The load-bearing half of a robot forearm, two a year, runs from an elbow plate at x = 23 mm to a wrist collar of 64 mm diameter at x = 278 mm, z = -2 mm (x from the elbow axis, y to the palm side, z to the thumb side), and a jam at the hand can bend it with 30 N m about y. The elbow plate offers 4.2 mm screws at y = ±9, z = -24 and 36 mm and a 12 mm lead hole at y = -15, z = 26 mm; a servo bed rests at y = -5 mm on x/z points 62/33, 62/-30, 158/22 and 158/-22, a 62 x 40 mm circuit board lies at y = -12 mm round x = 197 mm, z = -2 mm, with holes 54 x 32 mm apart, and the collar's two 20 mm wide tongues take 2.9 mm screws along y at x = 271 mm, z = 22 and -26 mm. Servos and leads fill y = -33 to 33 mm, a cover closes the palm side, held by the collar's two screws and two more of 2.9 mm at x/z points 52/49 and 44/-39, and the outside may measure 115 mm at most. The elbow's own servo, 30 mm wide, rocks on a pin at x = 29 mm, z = 66 mm and dips to z = 46 mm, as far along as x = 40 mm.

A shape like a forearm, with posts inside, suits sintered PA12: no tool, and no draft to spoil the posts.

The wall is 2.2 mm and follows a smooth form, 103 mm across at its thickest and 62 mm at the wrist. The shell is parted from its cover at y = 8 mm, so bed, board and wrist all go in from the palm side. Its root stays whole, as a 10 mm end wall that takes the elbow plate's four screws, but for a notch 32 mm wide above z = 43 mm in which the elbow's servo rocks.

In a jam the screw rows, 60 mm apart, pull with 30,000 / 60 / 2 = 250 N a screw. The slim wrist end, half a tube of 31 mm radius, has π × 31² × 2.2 / 2 = 3,300 mm³, so even the full 30 N m would give only 9 MPa there.

Four posts carry the bed and four the board, with pilot holes for 2.9 mm screws. Solid lugs surround the wrist's screws. The slots between them for the collar's tongues reach z = 25.8 and -29.8 mm, 0.4 mm beyond the tongues' ends, and keep the full 2.2 mm wall; 1.4 mm further out they would thin it to 0.8 mm at their edges. So the half tube stays whole at the slots, and the 9 MPa holds there too.

CAD program (FreeCAD, mm):

```python
"""Forearm shell."""

import math
import FreeCAD as App
import Part
from FreeCAD import Vector

PILOT = {2.2: 1.7, 2.9: 2.3, 3.5: 2.8, 4.2: 3.3}
CLEAR = {2.2: 2.3, 2.9: 3.2, 3: 3.4, 3.5: 3.9, 4: 4.5, 4.2: 4.6, 5: 5.5, 6: 6.6, 8: 8.4}
ELBOW_CRADLE = (29, 66)
ROOT_X = 23
COLLAR_X = 278
COLLAR_Z = -2
SHELL_WALL = 2.2
SHELL_SPLIT = 8
FOREARM = [(ROOT_X, -40, 40, -39, 50, 2.3), (58, -44, 44, -46, 54, 2.3), (88, -46, 46, -50, 53, 2.3), (114, -45, 45, -50, 51, 2.3), (141, -42, 42, -46, 46, 2.3),
           (168, -38, 38, -42, 41, 2.3), (195, -34, 34, -37, 35, 2.3), (222, -31, 31, -34, 31, 2.4), (250, -30, 30, -33, 29, 2.5), (COLLAR_X, -30, 30, -33, 29, 2.4)]
ROOT_WALL = 10
SEAM_X, SEAM_W, SEAM_DEEP = 112, 0.8, 0.4
ROOT_SCREWS = [(y, z) for y in (-9, 9) for z in (-24, 36)]
LOOM_HOLE = (-15, 26)
SHELL_LUGS = [(52, 49), (44, -39), (271, COLLAR_Z + 24), (271, COLLAR_Z - 24)]
LUG_SEAT = -14
BED_Y = 2
BED_T = 7
BED_SCREWS = [(62, 33), (62, -30), (158, 22), (158, -22)]
FOREARM_BOARD = (197, -12)
WRIST_EARS = 256
BOARD_HOLES = [(x, y) for x in (-27, 27) for y in (-16, 16)]
X, Y = Vector(1, 0, 0), Vector(0, 1, 0)


def block(x0, x1, y0, y1, z0, z1):
    """A box between two corners."""
    return Part.makeBox(abs(x1 - x0), abs(y1 - y0), abs(z1 - z0), Vector(min(x0, x1), min(y0, y1), min(z0, z1)))


def boss(starts, axis, d, length):
    """Cylinders from one or several points along an axis."""
    return [Part.makeCylinder(d / 2, length, Vector(*p), axis) for p in (starts if isinstance(starts, list) else [starts])]


def bore(shape, starts, axis, d, length):
    return shape.cut(boss(starts, axis, d, length))


def at_y(points, y):
    return [(x, y, z) for x, z in points]


def spline(points, first, last):
    """A cubic spline through points at parameters 0, 1, 2..., with the given end derivatives."""
    n = len(points) - 1
    c, d = [0.0], [first]
    for i in range(1, n):
        c.append(1 / (4 - c[-1]))
        d.append(((points[i + 1] - points[i - 1]) * 3 - d[-1]) * c[-1])
    slopes = [last]
    for i in range(n - 1, -1, -1):
        slopes.append(d[i] - slopes[-1] * c[i])
    slopes.reverse()
    inner = [points[i] * 2 - points[i + 1] + (slopes[i] * 2 + slopes[i + 1]) * (1 / 3) for i in range(1, n)]
    poles = [points[0], points[0] + first * (1 / 3), *inner, points[-1] - last * (1 / 3), points[-1]]
    curve = Part.BSplineCurve()
    curve.buildFromPolesMultsKnots(poles, [4] + [1] * (n - 1) + [4], [float(i) for i in range(n + 1)], False, 3)
    return curve


def section(x, y0, y1, z0, z1, n):
    """The outline across x of a sculpted body; n: 2 an ellipse, 6 nearly square."""
    y, half, mid, edges = (y0 + y1) / 2, (y1 - y0) / 2, (z0 + z1) / 2, []
    for high in (z1 - mid, z0 - mid):
        turns = [k * math.pi / 200 for k in range(201)]
        fine = [(y + half * math.copysign(abs(math.cos(t)) ** (2 / n), math.cos(t)), mid + high * abs(math.sin(t)) ** (2 / n) * (0 < k < 200)) for k, t in enumerate(turns)]
        run = [0]
        for a, b in zip(fine, fine[1:]):
            run.append(run[-1] + math.dist(a, b))
        points = [Vector(x, *fine[0])]
        for k in range(1, 12):
            s = run[-1] * k / 12
            i = max(j for j, r in enumerate(run) if r <= s)
            points.append(Vector(x, *[u + (v - u) * (s - run[i]) / (run[i + 1] - run[i]) for u, v in zip(fine[i], fine[i + 1])]))
        points.append(Vector(x, *fine[-1]))
        if high < 0:
            points.reverse()  # the lower half runs back to the start
        ways = [Vector(0, 0, way * math.copysign(run[-1] / 12, high)) for way in (1, -1)]
        edges.append(spline(points, *ways).toShape())
    return Part.Wire(edges)


def even(rows, count=12):
    """Rows at even steps, on curves through the given ones that never overshoot them."""
    steps = [b[0] - a[0] for a, b in zip(rows, rows[1:])]
    rates = [[(v - u) / h for u, v in zip(a, b)] for a, b, h in zip(rows, rows[1:], steps)]
    slopes = [rates[0], *([2 * p * q / (p + q) if p * q > 0 else 0 for p, q in zip(a, b)] for a, b in zip(rates, rates[1:])), rates[-1]]
    out = []
    for i in range(count):
        s, k = i * sum(steps) / (count - 1), 0
        while k < len(steps) - 1 and s > steps[k]:
            s, k = s - steps[k], k + 1
        t, h = s / steps[k], steps[k]
        out.append([(1 + 2 * t) * (1 - t) ** 2 * a + t * (1 - t) ** 2 * h * p + t * t * (3 - 2 * t) * b + t * t * (t - 1) * h * q for a, b, p, q in zip(rows[k], rows[k + 1], slopes[k], slopes[k + 1])])
    return out


def sculpted(rows, wall=0, span=None):
    """A smooth solid along x through rows (x, y0, y1, z0, z1, n). With a wall: the room inside it, over a span of x."""
    rows = even(rows)
    near = [(rows[max(k - 1, 0)], rows[min(k + 1, len(rows) - 1)]) for k in range(len(rows))]
    rows = [(r[0], *(r[i] + wall * math.hypot(1, (b[i] - a[i]) / (b[0] - a[0])) * (1 if i % 2 else -1) for i in range(1, 5)), r[5]) for r, (a, b) in zip(rows, near)]
    solid = Part.makeLoft([section(*r) for r in rows], True, False, False, 8)
    if span:
        solid = solid.common(block(*span, -200, 200, -200, 200)).Solids[0]
    return solid


def forearm_wall():
    """Shell and cover before they are parted."""
    board = [(FOREARM_BOARD[0] + x, COLLAR_Z + z) for x, z in BOARD_HOLES]

    room = sculpted(FOREARM, SHELL_WALL, (ROOT_X + ROOT_WALL, COLLAR_X + 1))
    room = bore(room, at_y(BED_SCREWS, BED_Y - BED_T), -Y, 9, 50)
    room = bore(room, at_y(board, FOREARM_BOARD[1]), -Y, 7, 50)
    for x, z in SHELL_LUGS[2:]:
        room = room.cut(block(x - 5, COLLAR_X + 2, -40, 40, z - math.copysign(4, z), 2 * z))  # solid round the wrist's screws

    seam = block(SEAM_X, SEAM_X + SEAM_W, -70, 70, -70, 70).cut(sculpted(FOREARM, SEAM_DEEP))

    wall = sculpted(FOREARM)
    wall = wall.cut(seam)
    wall = wall.cut(max(room.Solids, key=lambda s: s.Volume))
    wall = wall.fuse(boss(at_y(SHELL_LUGS[:2], LUG_SEAT - 3), Y, 10, 37))
    wall = wall.cut(block(WRIST_EARS, COLLAR_X, -10.1, 10.1, COLLAR_Z - 27.8, COLLAR_Z + 27.8))  # the collar's posts lie between the lugs, inside the full wall
    wall = bore(wall, at_y(SHELL_LUGS, LUG_SEAT), -Y, 6.2, 20)
    wall = bore(wall, at_y(SHELL_LUGS, LUG_SEAT), Y, CLEAR[2.9], SHELL_SPLIT - LUG_SEAT)
    wall = bore(wall, at_y(SHELL_LUGS, SHELL_SPLIT), Y, PILOT[2.9], 20)
    wall = bore(wall, at_y(BED_SCREWS, BED_Y - BED_T), -Y, PILOT[2.9], 11)
    wall = bore(wall, at_y(board, FOREARM_BOARD[1]), -Y, PILOT[2.9], 9)
    wall = bore(wall, [(ROOT_X, y, z) for y, z in ROOT_SCREWS], X, PILOT[4.2], ROOT_WALL)
    wall = bore(wall, (ROOT_X, *LOOM_HOLE), X, 12, ROOT_WALL)
    return wall.cut(block(ROOT_X, ELBOW_CRADLE[0] + 14, -16, 16, ELBOW_CRADLE[1] - 23, 60))  # the elbow's servo rocks here


shell = forearm_wall()
shell = shell.cut(block(ROOT_X + ROOT_WALL + 0.5, 300, SHELL_SPLIT, 60, -70, 70))

result = shell.removeSplitter()
Part.show(result)
```
